A satellite receiver sits in a round dish on top of a small drone's mast, and needs a cover that lets its signals through. Measure from the dish's rim, z = 0, on its axis. The dish is 40 mm across. Inside the rim stands a spigot 37 mm in diameter and 2 mm high. It has a bead 0.36 mm proud, widest from z = 1.0 to 1.4, with a 45 degree slope below. The receiver is 15 mm square at its top, which is at z = 3.6.

The cover must come off by hand for service, and stay on when the mast is knocked with 30 N from behind. It lives outdoors in dry weather. Keep it under 10 mm high. We need 120,000 a year.

Radio signals must pass, so the cover is plastic: ABS, injection moulded, with a wall of about 1.3 mm. It is a shallow dome 40 mm across, flush with the dish, and 6.6 mm high. That leaves about 1 mm over the receiver's corners and 1.7 mm over its middle.

The lip is open to 37.8 mm, 0.1 mm wider than the bead, so the bead's crest takes a sideways knock and the snap only has to hold the cover down. Three bumps, evenly spaced and each 3 mm long, reach in to 37.5 mm and catch under the bead. They overlap it by 0.11 mm, and the rim bends at each in turn, at roughly 20 N, instead of stretching all round. Their upper flanks slope at 45 degrees, so the cap strips off a plain core without a collapsing tool. A small slope below each bump starts it over the bead.

A lip that grips the bead all round does not come off by hand. With a bore of 37.1 mm it has to stretch by 0.31 mm on a radius of 18.55 mm, or 1.7%. Its section is about 3 mm², so that takes 2200 MPa x 0.017 x 3 mm² = 110 N of hoop tension, or 2π x 110 = 690 N outward all round. Even if the spigot gives half of the way, that leaves 345 N, and a 45 degree slope asks at least as much pull, on a smooth dome without a hold. Hence the bumps, and over one of them a thumbnail notch in the rim's outer edge, 12 mm wide, 1 mm high and 0.6 mm deep. It leaves 0.5 mm of wall behind it, and opens downward, so the mould needs no slide.

In moulding, the cover's and the bead's diameters may each stray by 0.1 mm, which leaves anything from 0.01 to 0.21 mm of the bumps' overlap, and at worst makes the lip 0.1 mm too tight for the bead. So leave the mould's core 0.1 mm large at the lip at first, and turn it down until the covers sit without a rattle. Then cut the bumps shallow in it, and deepen them until the first covers stay on at a knock of 30 N and still come off by thumbnail.

CAD program (OpenSCAD, mm):

```openscad
// Mast cap.

$fn = 180;
eps = 0.01;

WALL = 1.3;
DISH_RIM = 47.4;
MUSHROOM_D = 40;
MUSHROOM_TOP = 54;
// the bead holds by a slope of 45 degrees
SPIGOT_D = 37;
SPIGOT_H = 2;
BEAD = 0.36;
BEAD_Z = 1;
// three bumps, each 3 long, catch under the bead
BUMP_D = 37.5;
BUMP_ARC = 9.2;
BUMPS_AT = [90, 210, 330];
// 12 wide, for a thumbnail, over the first bump
NOTCH_ARC = 35;
NOTCH_H = 1;
NOTCH_DEPTH = 0.6;

r = MUSHROOM_D / 2;
top = MUSHROOM_TOP - DISH_RIM;
bore = SPIGOT_D / 2 + 0.05;
tip = BUMP_D / 2;
catch = BEAD_Z - (SPIGOT_D / 2 + BEAD - tip) - 0.02;  // the flank starts here, just under the bead's

// The points of a cubic Bezier curve, both ends included.
function bezier(a, b, c, d, steps = 48) = [
    for (i = [0:steps])
        let (t = i / steps, u = 1 - t)
        u * u * u * a + 3 * u * u * t * b + 3 * u * t * t * c + t * t * t * d
];

// The dome of the mushroom. The origin lies in its rim.
module dome() {
    rotate_extrude()
        polygon(concat(
            [[0, 0], [r, 0]],
            bezier([r - 0.1, SPIGOT_H - 0.6], [r - 0.4, top - 1.5], [11, top], [0, top])
        ));
}

// The hollow under the dome, whose lip clears the dish's bead.
module hollow() {
    rotate_extrude()
        polygon(concat(
            [[0, -eps], [bore + BEAD, -eps], [bore + BEAD, BEAD_Z + 0.45]],
            bezier([bore - 0.4, SPIGOT_H + 0.4], [bore - 2.5, top - WALL - 1], [9, top - WALL], [0, top - WALL])
        ));
}

// A piece of a ring about z, from a list of [radius, height], with its middle at this heading.
module on_rim(heading, arc, profile) {
    rotate([0, 0, heading - arc / 2])
        rotate_extrude(angle = arc)
            polygon(profile);
}

difference() {
    union() {
        difference() {
            dome();
            hollow();
        }
        for (heading = BUMPS_AT)
            on_rim(heading, BUMP_ARC, [[tip, 0.35], [tip + 0.2, 0.05], [tip + 0.2, catch + 0.2], [tip, catch]]);
    }
    on_rim(BUMPS_AT[0], NOTCH_ARC, [[r - NOTCH_DEPTH, -1], [r + 1, -1], [r + 1, NOTCH_H], [r - NOTCH_DEPTH, NOTCH_H]]);
}
```
